In slow speed, this gear turns the main shaft of a hand-cranked stuffer: it must pass 29 Nm in work and 58 Nm at worst to a 15.91 mm journal, and also keep that shaft from sliding out through its outer bearing. It is driven by a 13-tooth pinion of module 1.5, 20° pressure angle and +0.3 profile shift at 44.25 mm centres. From the inner face of the shaft's outer bearing, the pinion covers 17 to 35 mm and the housing leaves a radius of 37 mm free from 15.5 to 36.5 mm; the gearbox is closed and greased, and 3,000 are made a year.

The centre distance fixes 46 teeth, and a shift of -0.3 balances the pinion's +0.3. The tip diameter is 71.1 mm, inside the housing's room.

At 58 Nm the tooth force is 58,000 / 34.5 = 1.7 kN. Over a 14 mm face, with a form factor of about 2.6, that gives 1,681 / (14 × 1.5) × 2.6 = 210 MPa at the tooth root, well within hardened 42CrMo4. The face is narrower than the pinion, so small errors endways do not matter.

A hub 28 mm across and 18 mm long reaches to 0.5 mm from the bearing and so stops the shaft from sliding outward. A 5 mm cross hole at its middle takes a spring pin through hub and shaft; each of the pin's two shear planes sees 58,000 / 16 = 3.6 kN. The gear is turned, hobbed and cross drilled, then hardened, and the 16 mm bore is ground after that.

The part in CadQuery (millimetres):

```python
"""Gear. The toothed end is on z = 0 and the hub points to +z; the outer bearing's inner face is at z = 32.5."""

from math import acos, cos, pi, radians, sin, tan
import cadquery as cq

HALF = 81
MODULE = 1.5
WHEEL = 46
SHIFT = 0.3
BACKLASH = 0.15
PRESSURE = 20
PITCH = pi * MODULE
SHAFT_D = 16
BUSH_L = 15
END_PLAY = 0.5
BUSH_SINK = 0.5
GEAR_W, HUB_D, HUB_L, CROSS_PIN = 14, 28, 18, 5  # an ISO 8752 spring pin carries the torque
OUTER_BUSH_X = HALF - BUSH_SINK - BUSH_L
GEAR_X = OUTER_BUSH_X - END_PLAY - HUB_L - GEAR_W
CROSS_PIN_X = GEAR_X + GEAR_W + HUB_L / 2


def spur(teeth, shift):
    """Involute outline with a tooth on +x."""
    pitch_r, angle = MODULE * teeth / 2, radians(PRESSURE)
    base, root, tip = pitch_r * cos(angle), pitch_r + MODULE * (shift - 1.25), pitch_r + MODULE * (shift + 1)
    half = (PITCH / 2 + 2 * shift * MODULE * tan(angle) - BACKLASH) / (2 * pitch_r) + tan(angle) - angle
    radii = [max(base, root) + (tip - max(base, root)) * (k / 5) ** 2 for k in range(6)]

    def polar(r, a):
        return r * cos(a), r * sin(a)

    def flank(r, side, turn):
        roll = acos(min(base / r, 1))
        return polar(r, turn + side * (half - tan(roll) + roll))

    outline = cq.Workplane("XY").moveTo(*flank(root, -1, 0))
    for k in range(teeth):
        turn, following = 2 * pi * k / teeth, 2 * pi * (k + 1) / teeth
        if root < base:
            outline = outline.lineTo(*flank(base, -1, turn))
        outline = (
            outline.spline([flank(r, -1, turn) for r in radii[1:]], includeCurrent=True)
            .threePointArc(polar(tip, turn), flank(tip, 1, turn))
            .spline([flank(r, 1, turn) for r in radii[-2::-1]], includeCurrent=True)
        )
        if root < base:
            outline = outline.lineTo(*flank(root, 1, turn))
        outline = outline.threePointArc(polar(root, (turn + following) / 2), flank(root, -1, following))
    return outline.close()


hub = cq.Workplane("XY").circle(HUB_D / 2).extrude(GEAR_W + HUB_L)
bore = cq.Workplane("XY").circle(SHAFT_D / 2).extrude(GEAR_W + HUB_L)
cross_hole = (
    cq.Workplane("YZ", origin=(0, 0, CROSS_PIN_X - GEAR_X))
    .circle(CROSS_PIN / 2)
    .extrude(HUB_D, both=True)
)

result = spur(WHEEL, -SHIFT).extrude(GEAR_W).union(hub).cut(bore).cut(cross_hole)
```
